Design the outer screw cap that clamps a swivelling, ported insert onto a 38-430 bottle and shows first opening; 50,000 are needed a year. Heights are from the neck's rim with the cap tight. The neck has a 37.2 mm thread of 4.23 mm pitch, a bead 43 mm across from 14 to 16.5 mm below the rim, and the bottle's shoulder at 24 mm below. The insert enters from below, led by a cone that starts 25 mm across. Its 34.5 mm flange has its top at 3.6 mm and must be pressed down with 350 N while the cap turns on it. Above the flange is a 24.7 mm waist, then a journal from 6.5 to 19.7 mm, 26.1 mm across growing to 26.3 mm. With the cap off, the insert must stay in under 40 N yet press out by hand. The cap is autoclaved at 121 °C.

Clamping and catching the insert need opposite things, stiffness and spring, so I slit one hanging sleeve into both. Four posts, each braced to the wall, press on the flange at about 4 MPa. Four fingers between them end 0.5 mm higher and carry hooks of 25.1 mm bore, which lap 0.5 mm under the journal. Their faces slope 15 degrees so that a firm push frees the insert.

Polypropylene bears the autoclave and lets the fingers flex. It is injection moulded, with the tamper band in the same shot. Four lips of 41.4 mm bore hook 0.8 mm a side under the bead, and the band's foot is thinned to 1 mm between them so that it can bow over. Ten bridges, 1.2 mm wide and 0.28 mm thick at the band, tear at about 3.3 mm² × 33 MPa = 110 N. The band's edge stops 1 mm short of the bottle's shoulder. Window jambs run parallel so that two slides can draw, and thirty ribs give grip.

CAD program (CadQuery, mm):

```python
"""Shell."""

from math import radians, tan
import cadquery as cq

DRAFT, LOW_DRAFT = 1, 0.6
EDGE, FINE_EDGE, COVE = 0.3, 0.2, 0.6
THREAD_D = 37.6
THREAD_DEPTH = 1.2
SEAL_Z = 23  # the rim of a 38-430 neck when the cap is tight; its shoulder, 24 below the rim, clears the band
MOUTH_D, MOUTH_H, THREAD_SPARE = 40, 1.5, 0.6  # lead-in to the thread, and its length past the rim
SHELL_H = 41.6
SHOULDER_T, OPENING_D = 2.5, 26.6
SKIRT_D, SKIRT_Z = 43, 13.1
GRIP_D, GRIP_Z = 41, 22.1
RIBS, RIB_W, RIB_H, RIB_ROUND = 30, 1.5, 0.8, 0.45
SLEEVE_D, SLIT_W, BRACE_T = 29.6, 1.2, 1.4
FINGERS, FINGER_ARC = 4, 38  # from slit to slit
FINGER_SHORT = 0.5  # keeps the fingers off the flange
HOOK_D, HOOK_LEAD, HOOK_LAND, CATCH_SLOPE = 25.1, 1.4, 0.3, 15
BAND_D, BAND_H, BAND_WALL, BAND_ROUND = 47.8, 12, 1.8, 1
FOOT_WALL, FOOT_H = 1, 3.5  # lets the sills bow out over the bead
THROAT_D, RIM_T = 42.6, 2.1
JAMB_NEAR, JAMB_FAR = 9.8, 20.8
JAMB_END = 7  # where the slides stop, just inside the band
SILL_Z, WINDOW_H, WINDOW_ROUND = 4.9, 5.7, 0.5
LIPS, LIP_ARC, LIP_D, LIP_Z, LIP_LAND = 4, 28, 41.4, 5.8, 0.7  # each under a lintel of the same bore
KNEE_D, KNEE_Z = 42.6, 3.2  # the lips' ramp eases off here, which spares the bridges at first closing
BRIDGES, BRIDGE_ARC, BRIDGE_START = 10, 3.2, 24
BRIDGE_T = 0.5  # at the skirt; it tapers to 0.3 at the band, where it tears
GASKET_T = 2
SQUEEZE = 0.4  # at 2.5 N m
FLANGE_T = 2
WAIST_D = 24.7
END_PLAY = 0.6
CEILING_Z = SHELL_H - SHOULDER_T
THREAD_Z = SKIRT_Z + MOUTH_H
THREAD_END_Z = SEAL_Z + THREAD_SPARE
RIM_Z = BAND_H - RIM_T
BAND_BORE = BAND_D - 2 * BAND_WALL
FOOT_BORE = BAND_D - 2 * FOOT_WALL
LIP_ROOT_D = BAND_BORE + 2 * EDGE
LIP_START = 180 / LIPS - LIP_ARC / 2
INSERT_Z = SEAL_Z + GASKET_T - SQUEEZE - END_PLAY
THRUST_Z = INSERT_Z + FLANGE_T + END_PLAY
FINGER_Z = THRUST_Z + FINGER_SHORT
HOOK_Z = FINGER_Z + HOOK_LEAD + HOOK_LAND
SLEEVE_BORE = OPENING_D - 2 * (SHELL_H - HOOK_Z) * tan(radians(LOW_DRAFT))


def lean(height, angle=DRAFT):
    """How far a drafted wall leans over its height."""
    return height * tan(radians(angle))


def turned(*points, arc=360):
    """A half section of (radius, z) corners, revolved about z; a third number rounds its corner."""
    corners = [point[:2] for point in points]
    section = cq.Sketch().polygon(corners + corners[:1])
    for r, z, radius in (point for point in points if len(point) == 3):
        section = section.reset().vertices(cq.selectors.NearestToPointSelector((r, z, 0))).fillet(radius)
    return cq.Workplane("XZ").placeSketch(section.reset()).revolve(arc, (0, 0, 0), (0, 1, 0))


def ring(inner_d, outer_d, z0, z1, arc=360):
    """A ring of rectangular section, or an arc of it."""
    return turned((inner_d / 2, z0), (outer_d / 2, z0), (outer_d / 2, z1), (inner_d / 2, z1), arc=arc)


def around(part, count, start=0):
    """Copies of a part, evenly turned about z from a start angle."""
    shape = part.val()
    return cq.Workplane("XY").polarArray(0, start, 360, count).eachpoint(lambda loc: shape.moved(loc))


def catch(d):
    """The point at diameter d on the cone where the insert's journal rests on the hooks."""
    return d / 2, HOOK_Z + lean((d - HOOK_D) / 2, CATCH_SLOPE)


def opening():
    """The sleeve's bore above the hooks."""
    return turned((0, HOOK_Z), (SLEEVE_BORE / 2, HOOK_Z), (OPENING_D / 2, SHELL_H), (0, SHELL_H))


def shell_hollow():
    """The room inside band and shell; above the thread it is as narrow as the crests, which must pass its core."""
    collar_r, collar_z = THREAD_D / 2 - THREAD_DEPTH, THREAD_END_Z + THREAD_DEPTH
    taper = lean(CEILING_Z - THRUST_Z, LOW_DRAFT)
    hollow = turned((0, 0), (FOOT_BORE / 2, 0), (FOOT_BORE / 2 - lean(FOOT_H), FOOT_H), (BAND_BORE / 2, SILL_Z),
                    (BAND_BORE / 2 - lean(RIM_Z - SILL_Z), RIM_Z), (THROAT_D / 2, RIM_Z), (THROAT_D / 2, SKIRT_Z),
                    (MOUTH_D / 2, SKIRT_Z), (THREAD_D / 2, THREAD_Z), (THREAD_D / 2, THREAD_END_Z), (collar_r, collar_z),
                    (collar_r - lean(CEILING_Z - collar_z, LOW_DRAFT), CEILING_Z, COVE), (SLEEVE_D / 2 + taper, CEILING_Z, COVE),
                    (SLEEVE_D / 2, THRUST_Z), (OPENING_D / 2, THRUST_Z), (SLEEVE_BORE / 2, HOOK_Z), (0, HOOK_Z))
    return hollow.cut(around(ring(LIP_D, THROAT_D, RIM_Z, BAND_H, arc=LIP_ARC), LIPS, LIP_START))  # the lintels


def windows():
    """The band's four windows; their jambs run along x, as the mould's two slides do."""
    section = (
        cq.Sketch()
        .rarray(1, JAMB_NEAR + JAMB_FAR, 1, 2)
        .rect(WINDOW_H, JAMB_FAR - JAMB_NEAR)
        .reset()
        .vertices()
        .fillet(WINDOW_ROUND)
        .reset()
    )
    return (
        cq.Workplane("ZY", origin=(BAND_D / 2, 0, SILL_Z + WINDOW_H / 2))
        .placeSketch(section)
        .extrude(BAND_D / 2 - JAMB_END, taper=LOW_DRAFT)
        .mirror("YZ", union=True)
    )


def grip_rib():
    """One rib on +x, as deep in the wall as it stands proud."""
    sections = [
        cq.Sketch()
        .rect(2 * RIB_H, RIB_W - 2 * lean(rise, LOW_DRAFT))
        .vertices()
        .fillet(RIB_ROUND)
        .reset()
        .moved(cq.Location(cq.Vector(GRIP_D / 2 - lean(rise), 0, GRIP_Z + rise)))
        for rise in (0, SHELL_H - GRIP_Z)
    ]
    return cq.Workplane("XY").placeSketch(*sections).loft(ruled=True).faces(">Z").edges().fillet(EDGE)


def blade(inner_d, outer_d, thickness, taper):
    """A radial plate on +x, from the sleeve's end up to the ceiling."""
    length, height = (outer_d - inner_d) / 2, CEILING_Z - THRUST_Z
    narrowing = 2 * lean(height, taper)
    return (
        cq.Workplane("XY", origin=((inner_d + outer_d) / 4, 0, THRUST_Z))
        .rect(length, thickness)
        .workplane(offset=height)
        .rect(length - narrowing, thickness - narrowing)
        .loft(ruled=True)
    )


def finger_room():
    """The slits beside the fingers, and the room under their ends."""
    inner_d, outer_d = WAIST_D, SLEEVE_D + 4 * COVE
    slit = blade(inner_d, outer_d, SLIT_W, LOW_DRAFT)
    room = (
        ring(inner_d, outer_d, THRUST_Z, FINGER_Z, arc=FINGER_ARC)
        .union(slit)
        .union(slit.rotate((0, 0, 0), (0, 0, 1), FINGER_ARC))
    )
    return around(room, FINGERS, -FINGER_ARC / 2)


def bridge(angle):
    """It hangs from the skirt onto the inner face of the band's rim, or of a lintel."""
    r = (LIP_D if 0 < (angle - LIP_START) % (360 / LIPS) < LIP_ARC else THROAT_D) / 2
    return turned((r, SILL_Z + WINDOW_H), (r, SKIRT_Z), (r - BRIDGE_T, SKIRT_Z), arc=BRIDGE_ARC).rotate(
        (0, 0, 0), (0, 0, 1), angle)


body = turned((0, SKIRT_Z), (SKIRT_D / 2, SKIRT_Z), (SKIRT_D / 2 - lean(GRIP_Z - SKIRT_Z), GRIP_Z),
              (GRIP_D / 2, GRIP_Z), (GRIP_D / 2 - lean(SHELL_H - GRIP_Z), SHELL_H, EDGE), (0, SHELL_H))
hook = turned((OPENING_D / 2, FINGER_Z), catch(OPENING_D), catch(HOOK_D), (HOOK_D / 2, HOOK_Z - HOOK_LAND), arc=FINGER_ARC)
# The lips hook 0.8 under the neck's bead and hold the band down while the bridges tear.
lip = turned((FOOT_BORE / 2, 0), (FOOT_BORE / 2, SILL_Z), (LIP_ROOT_D / 2, SILL_Z), (LIP_D / 2 + LIP_LAND, LIP_Z),
             (LIP_D / 2, LIP_Z), (KNEE_D / 2, KNEE_Z), arc=LIP_ARC)

# The band, with the windows' outer edges rounded
shell = (
    turned((0, 0), (BAND_D / 2, 0), (BAND_D / 2 - lean(BAND_H), BAND_H, BAND_ROUND), (0, BAND_H))
    .cut(windows())
    .edges()
    .filter(lambda edge: edge.geomType() != "LINE"
            and abs(edge.Center().x) > JAMB_END + 1
            and abs(edge.Center().y) > JAMB_NEAR - 1)
    .fillet(FINE_EDGE)
)
shell = (
    shell.union(body)
    .cut(shell_hollow())
    .cut(opening())
    .union(around(grip_rib(), RIBS))
    .union(around(hook, FINGERS, -FINGER_ARC / 2))
    .cut(finger_room())
    .union(around(blade(SLEEVE_D - BRACE_T, THREAD_D, BRACE_T, -LOW_DRAFT), FINGERS, 180 / FINGERS))
    .union(around(lip, LIPS, LIP_START))
)
for n in range(BRIDGES):
    shell = shell.union(bridge(BRIDGE_START + n * 360 / BRIDGES))

result = shell
```
